- Rear housing of a servo motor. Datum: its joint with the frame and the shaft axis; rearward z, up y, x to the right seen from behind.
- Frame: 125 spigot, 4.5 long, with O-ring; four M5 threads at radius 68.5, first at 30°; 3 mm dowel at (-38.5, -53.5), which may shift outward by 0.1.
- Bearing sleeve: 58 outside, z 2 to 21.2; 1.5 kN radial.
- Encoder: seat at z 30.3, 85 octagon, 38 pilot, 4.5 long, with O-ring; four M4 at radius 46, first at 39°; 3 mm dowel 27 below the axis.
- Connector box: seat at y 69, foot 57 × 28 centred on x -13.5; M3 screws at x -39 and 12, z 4.3 and 24.5; gasket 36 × 24 outside, 29 × 17 inside, centred on x -13.5, z 13.5.
- A plug 16 wide at x -10, z 14 to 20, is seated by finger from above; an M4 earth screw is needed beside it.
- Winding: reaches z 15, outside a 71 bore.
- 20,000 a year.

Neighbours meet this piece from the front, the rear and the top. A380 die casting with one slide forms nearly all of it: the slide makes the window in the top, and turning and milling finish the seats.

The bearing hub stands inside the winding's 71 mm bore. It is 65 mm across at its tip, which leaves 3.5 mm of wall round the sleeve. Seven ribs stiffen the rear wall; the eighth place, under the window, stays open for the plug.

The window is 28 × 16 mm. A tongue 8 mm square stands in it for the earth screw, on the bare milled seat; beside it 20 × 16 mm stay open, so a finger can seat the plug.

Long M5 screws pass through the full depth of 28.5 mm. The frame's dowel gets a 3.4 mm hole because it may move. The M3 holes are drilled flat-bottomed so that they stay blind and no water gets in. The encoder's seat is a raised pad, with a 0.3 mm chamfer on its rim.

CAD program (CadQuery, mm):

```python
"""Bracket."""

import math
import cadquery as cq

BRACKET_AT = 52
BACK_AT = 80.5
PLATE_AT = 82.3
REAR_BEARING_AT = 54
SNUG = 0.02
STOCK = 0.5  # on cast faces that are machined
LEAD_IN, CAST_R = 0.5, 0.8
DEBURR = 0.3  # the chamfer on cut edges that a hand meets
RUN_OUT = 2  # drilled beyond a thread
CORE_DRAFT = 3
LONG_DRAFT = 1
SQUARE = 130
SIDE, SIDE_FLAT, SIDE_END = 64.8, 13.5, 63  # the crowned sides: flat in the middle, falling to the notches
NOTCH, NOTCH_R, EDGE_R, SOFT_EDGE = 42, 12, 1.2, 0.6
TIE_R = 68.5
TIE_ANGLE = 30
TIE_HOLE = 5.5
DOWEL_D = 3
DOWEL_IN = 4.5
DOWEL_DRILLED = 5.5
DOWEL_XY = (38.5, 53.5)
REAR_DOWEL_PLAY = 0.4  # the frame's dowel may shift outward
SPIGOT_D = 125
RECESS_L = 5
ROOM_D, WEB, RIB_T = SPIGOT_D - 2 * STOCK, 4.5, 3.5
RIBS = 8
POCKET_XY, POCKET_D = (34.5, 58.7), 6.5  # cored hollows in the joint faces
BRACKET_L, PAD_L = BACK_AT - BRACKET_AT, PLATE_AT - BRACKET_AT
REAR_HUB_D, REAR_HUB_AT, REAR_RIB_AT = 65, 54, 70.5
REAR_LINER_D = 58
LINER_LIP = 2
ENCODER_PILOT_D = 38
PAD_REVEAL = 0.4
DECK = 69  # the box's seat, over the axis
DECK_TAP, DECK_DRILLED = 5.8, 6.6
WINDOW_W, WINDOW_FROM, WINDOW_TO = 28, 58, 74
DECK_POCKET_X, DECK_POCKET, DECK_POCKET_DEEP = 22.5, (7, 14), 5
BOSS_D, BOSS_AT, DOWEL_BOSS_D, DOWEL_BOSS_H = 7.5, 70, 5.5, 3
EARTH_X = -23.5
EARTH_AT = 66
EARTH_TAP = 7.5
EARTH_TONGUE = 8
BOX_X, BOX_AT = -13.5, 58
FOOT_W = 57
FOOT_SCREW_X = 25.5
FOOT_SCREWS_Y = (1.7, -18.5)
M3_DRILL = 2.5
REAR_BEARING = (20, 52, 15)
REAR_WAVE = (51.5, 43, 0.6, 2.2)
OCTAGON = 85
OCTAGON_SIDE = 56
ENCODER_SCREW_R = 46
PLATE_SCREW_ANGLE = 39
M4_DRILL = 3.3
PLATE_TAP = 8.5
POST_R = 27
POST_ANGLE = 30


def slope(angle):
    return math.tan(math.radians(angle))


def polar(r, angle):
    return r * math.cos(math.radians(angle)), r * math.sin(math.radians(angle))


def circle_of(r, angle, count=4):
    return [polar(r, angle + 360 * k / count) for k in range(count)]


def quarter_turns(x, y):
    return [(x, y), (-y, x), (-x, -y), (y, -x)]


TIES = circle_of(TIE_R, TIE_ANGLE)
POCKETS = quarter_turns(*POCKET_XY)
PLATE_SCREWS = circle_of(ENCODER_SCREW_R, PLATE_SCREW_ANGLE)
POSTS = circle_of(POST_R, POST_ANGLE, 3)
REAR_DOWEL_XY = quarter_turns(*DOWEL_XY)[2]
PLATE_DOWEL_XY = POSTS[2]
FOOT_SCREWS = [(side * FOOT_SCREW_X, y) for side in (1, -1) for y in FOOT_SCREWS_Y]


def section(points, rounds=()):
    """A closed outline; rounds: (index of a corner, radius)."""
    outline = cq.Sketch().face(cq.Wire.makePolygon([cq.Vector(x, y) for x, y in points], close=True))
    for k, radius in rounds:
        corner = cq.selectors.NearestToPointSelector((*points[k], 0))
        outline = outline.reset().vertices(corner).fillet(radius)
    return outline.reset()


def turned(points, rounds=()):
    """An outline of (r, z) turned about the axis."""
    return cq.Workplane("XZ").placeSketch(section(points, rounds)).revolve()


def placed(tool, points):
    """A copy of the tool on each point."""
    return cq.Workplane("XY").pushPoints(points).eachpoint(lambda loc: tool.val().moved(loc))


def flipped(tool):
    return tool.rotate((0, 0, 0), (1, 0, 0), 180)


def boss(d, length, draft=CORE_DRAFT):
    """A cast boss that stands on z = 0, with a cove at its root; d: across its top."""
    foot = d / 2 + length * slope(draft)
    return turned([(0, -0.2), (foot + 1.5, -0.2), (foot + 1.5, -0.1), (foot, 0), (d / 2, length), (0, length)], [(3, CAST_R)])


def drilled(d, deep, thread=0, thread_deep=0, point_angle=118):
    """A blind hole from z = 0 downward, with the drill's point and its thread at the major diameter."""
    mouth = [(thread / 2, 0), (thread / 2, -thread_deep), (d / 2, -thread_deep)] if thread else [(d / 2, 0)]
    return turned([(0, 0), *mouth, (d / 2, -deep), (0, -deep - d / 2 * slope(90 - point_angle / 2))])


def housing_outline(deck):
    half, foot_end = SQUARE / 2, BOX_X + FOOT_W / 2
    points = [
        (NOTCH, -half), (NOTCH, -NOTCH), (SIDE_END, -NOTCH), (SIDE, -SIDE_FLAT), (SIDE, SIDE_FLAT), (SIDE_END, NOTCH),
        (NOTCH, NOTCH), (NOTCH, half), (foot_end, half), (foot_end, deck), (-NOTCH, deck), (-NOTCH, NOTCH),
        (-SIDE_END, NOTCH), (-SIDE, SIDE_FLAT), (-SIDE, -SIDE_FLAT), (-SIDE_END, -NOTCH), (-NOTCH, -NOTCH), (-NOTCH, -half),
    ]
    notches = [(k, NOTCH_R) for k in (1, 6, 11, 16)]
    edges = [(k, EDGE_R) for k in (0, 2, 5, 7, 8, 12, 15, 17)]
    return section(points, notches + edges)


def octagon(grow=0):
    half, side = OCTAGON / 2 + grow, OCTAGON_SIDE / 2 + grow * slope(22.5)
    points = [(half, -side), (half, side), (side, half), (-side, half), (-half, side), (-half, -side), (-side, -half), (side, -half)]
    return section(points, [(k, 2) for k in range(8)])


def rib(inner, outer, floor, top):
    """A drafted radial rib along x, with a cove at its root."""
    foot = RIB_T / 2 + (floor - top) * slope(CORE_DRAFT)
    half = [(foot + 2, floor + 0.2), (foot + 2, floor + 0.1), (foot, floor), (RIB_T / 2, top)]
    outline = section([*half, *[(-y, z) for y, z in half[::-1]]], [(k, CAST_R) for k in range(2, 6)])
    return cq.Workplane("YZ", origin=(inner, 0, 0)).placeSketch(outline).extrude(outer - inner)


REAR_LINER_END = REAR_BEARING_AT + REAR_BEARING[2] + REAR_WAVE[3] + LINER_LIP
LINER_SEAT = REAR_LINER_END - BRACKET_AT
# the bore that takes a spigot of the frame, (r, z) from the joint face inward
BRACKET_FRONT = [(SQUARE, 0), (SPIGOT_D / 2 + LEAD_IN, 0), (SPIGOT_D / 2, 2 * LEAD_IN), (SPIGOT_D / 2, RECESS_L), (SPIGOT_D / 2 - 2, RECESS_L)]
BRACKET_BORE = [(REAR_LINER_D / 2 + LEAD_IN, REAR_HUB_AT - BRACKET_AT), (REAR_LINER_D / 2, REAR_HUB_AT - BRACKET_AT + LEAD_IN),
                (REAR_LINER_D / 2, LINER_SEAT), (ENCODER_PILOT_D / 2, LINER_SEAT), (ENCODER_PILOT_D / 2, PAD_L - 2 * LEAD_IN), (ENCODER_PILOT_D / 2 + LEAD_IN, PAD_L)]
DECK_SCREWS = [(BOX_X + x, BOX_AT - BRACKET_AT - y) for x, y in FOOT_SCREWS]  # x, z


def bracket_room():
    """The hollow round the bearing hub."""
    floor, tip, hub_top, lean = BRACKET_L - WEB, -STOCK, REAR_HUB_AT - BRACKET_AT - STOCK, slope(2)
    room, hub = ROOM_D / 2, REAR_HUB_D / 2
    return turned([(0, tip), (room, tip), (room - (floor - tip) * lean, floor), (hub + (floor - hub_top) * lean, floor), (hub, hub_top), (0, hub_top)], [(2, 1.5), (3, 1.5)])


def bracket_window():
    """The way of the power plug and of the finger that seats it, and a hollow on each side."""
    seat = cq.Workplane("XZ", origin=(0, DECK + 2 * STOCK, 0))
    mouth = (
        cq.Sketch()
        .push([(BOX_X, (WINDOW_FROM + WINDOW_TO) / 2 - BRACKET_AT)])
        .rect(WINDOW_W, WINDOW_TO - WINDOW_FROM)
        .reset()
        .push([(EARTH_X, EARTH_AT - BRACKET_AT)])
        .rect(EARTH_TONGUE, EARTH_TONGUE, mode="s")
        .reset()
        .vertices()
        .fillet(1.5)
        .reset()
    )
    hollows = (
        cq.Sketch()
        .push([(BOX_X + side * DECK_POCKET_X, BRACKET_L / 2) for side in (-1, 1)])
        .rect(*DECK_POCKET)
        .reset()
        .vertices()
        .fillet(2)
        .reset()
    )
    window = seat.placeSketch(mouth).extrude(DECK - ROOM_D / 2 + 10, combine=False, taper=CORE_DRAFT)
    pockets = (
        seat.placeSketch(hollows)
        .extrude(DECK_POCKET_DEEP, combine=False, taper=2 * CORE_DRAFT)
        .edges("<Y")
        .fillet(CAST_R)
    )
    return window.union(pockets)


def bracket_casting():
    floor, hub_top, boss_top = BRACKET_L - WEB, REAR_HUB_AT - BRACKET_AT - STOCK, BOSS_AT - BRACKET_AT
    bore, pilot = REAR_LINER_D / 2 - STOCK / 2, ENCODER_PILOT_D / 2 - STOCK / 2
    casting = (
        cq.Workplane("XY", origin=(0, 0, -STOCK))
        .placeSketch(housing_outline(DECK + 2 * STOCK))
        .extrude(BRACKET_L + STOCK, taper=LONG_DRAFT)
        .edges(">Z")
        .fillet(SOFT_EDGE)
    )
    pad = (
        cq.Workplane("XY", origin=(0, 0, BRACKET_L))
        .placeSketch(octagon(PAD_REVEAL + 0.1))
        .extrude(PAD_L + STOCK - BRACKET_L, taper=CORE_DRAFT)
    )
    # hollow, bearing hub, ribs and bosses
    casting = casting.union(pad).cut(bracket_room()).cut(bracket_window())
    casting = casting.cut(turned(
        [(0, hub_top), (bore, hub_top), (bore - (LINER_SEAT - hub_top) * slope(2.2), LINER_SEAT - STOCK), (bore - 2, LINER_SEAT - STOCK),
         (bore - 2.3, PAD_L - RECESS_L), (pilot, PAD_L - RECESS_L), (pilot - RECESS_L * slope(4), PAD_L + STOCK), (0, PAD_L + STOCK)],
        [(2, 0.5), (4, 1)],
    ))
    web = rib(REAR_HUB_D / 2 - 1, ROOM_D / 2, floor, REAR_RIB_AT - BRACKET_AT)
    for k in range(RIBS - 1):  # none under the window
        casting = casting.union(web.rotate((0, 0, 0), (0, 0, 1), PLATE_SCREW_ANGLE + 90 + k * 360 / RIBS))
    casting = casting.union(placed(flipped(boss(BOSS_D, floor - boss_top)), [(x, y, floor) for x, y in PLATE_SCREWS]))
    casting = casting.union(placed(flipped(boss(DOWEL_BOSS_D, DOWEL_BOSS_H)), [(*PLATE_DOWEL_XY, PAD_L - RECESS_L)]))  # keeps the dowel's hole blind
    pin = cq.Workplane("XY").circle(POCKET_D / 2).extrude(floor + 1, taper=2).edges(">Z").fillet(CAST_R)
    return casting.cut(placed(pin, [(x, y, -STOCK) for x, y in POCKETS]))


far = PAD_L + 1
deck_hole = drilled(M3_DRILL, DECK_DRILLED, 3, DECK_TAP, 180).rotate((0, 0, 0), (1, 0, 0), -90)  # flat, so that they stay blind
earth_hole = drilled(M4_DRILL, EARTH_TAP + RUN_OUT, 4, EARTH_TAP).rotate((0, 0, 0), (1, 0, 0), -90)
bracket = (
    bracket_casting()
    .cut(turned([*BRACKET_FRONT, (BRACKET_FRONT[-1][0], BRACKET_BORE[0][1]), *BRACKET_BORE, (SQUARE, PAD_L), (SQUARE, far), (0, far), (0, -far), (SQUARE, -far)]))
    .cut(cq.Workplane("XY").box(SQUARE, 10, SQUARE).translate((0, DECK + 5, 0)))
    .cut(cq.Workplane("XY").pushPoints(TIES).circle(TIE_HOLE / 2).extrude(BRACKET_L))
    .cut(placed(drilled(M4_DRILL, PLATE_TAP + RUN_OUT, 4, PLATE_TAP), [(x, y, PAD_L) for x, y in PLATE_SCREWS]))
    .cut(placed(deck_hole, [(x, DECK, z) for x, z in DECK_SCREWS]))
    .cut(placed(earth_hole, [(EARTH_X, DECK, EARTH_AT - BRACKET_AT)]))
    .cut(placed(flipped(drilled(DOWEL_D + REAR_DOWEL_PLAY, DOWEL_IN)), [(*REAR_DOWEL_XY, 0)]))
    .cut(placed(drilled(DOWEL_D - SNUG, DOWEL_DRILLED), [(*PLATE_DOWEL_XY, PAD_L)]))
)
pad_edges = bracket.faces(">Z").val().outerWire().Edges()

result = bracket.newObject(pad_edges).chamfer(DEBURR)
```
